Job: carry a bin tray on the pulley that turns it. There are three trays to a carousel, so we need 450 a year.

The datum is the pulley's axis. The pulley's upper face is about 100 mm across and has four M5 threads on a 68 mm circle, at 45° to the tray's sides. The tray lies 6 mm above that face. It is 3 mm S235 sheet, 649 mm long and 465 mm wide, with both long sides folded up 28 mm. Its underside is flat over a width of 453 mm. A 90 mm hole in its middle lets a key reach the screws from above.

The tray weighs little, but a full bin adds 340 N, most of which reaches the tray's stiff long sides.

The tray's folded sides are stiff lengthwise, but its thin floor is weak across. This plate therefore runs across under the floor and takes the load from both sides to the pulley.

It is 440 mm long, which nearly fills the flat width and leaves room for the weld before the bends. It is 200 mm wide and 6 mm thick, the height given. Half the load, 170 N, acts at a folded side, 181 mm outside the pulley's edge, so the stress is 170 x 181 / (200 x 6² / 6) = 26 MPa.

S235 is laser-cut with its four 5.5 mm holes, welded to the tray and powder-coated. The screw heads lie inside the tray's 90 mm hole, so the tray comes off from above. The middle is left solid. Corners of 40 mm radius give the weld an easy run.

CAD program (OpenSCAD, mm):

```openscad
// Tray boss.

$fn = 96;

M5_CLEAR = 5.5;

TRAY_BOSS = [200, 440, 6];
CORNER = 40;
RING_SCREWS = 68;
thick = TRAY_BOSS[2];

// Children on a bolt circle.
module ring(pcd, count, start = 0) {
    for (k = [0 : count - 1])
        rotate(start + 360 * k / count)
            translate([pcd / 2, 0])
                children();
}

module outline() {
    offset(r = CORNER)
        square([TRAY_BOSS[0] - 2 * CORNER, TRAY_BOSS[1] - 2 * CORNER], center = true);
}

linear_extrude(height = thick)
    difference() {
        outline();
        ring(RING_SCREWS, 4, 45)
            circle(d = M5_CLEAR);
    }
```
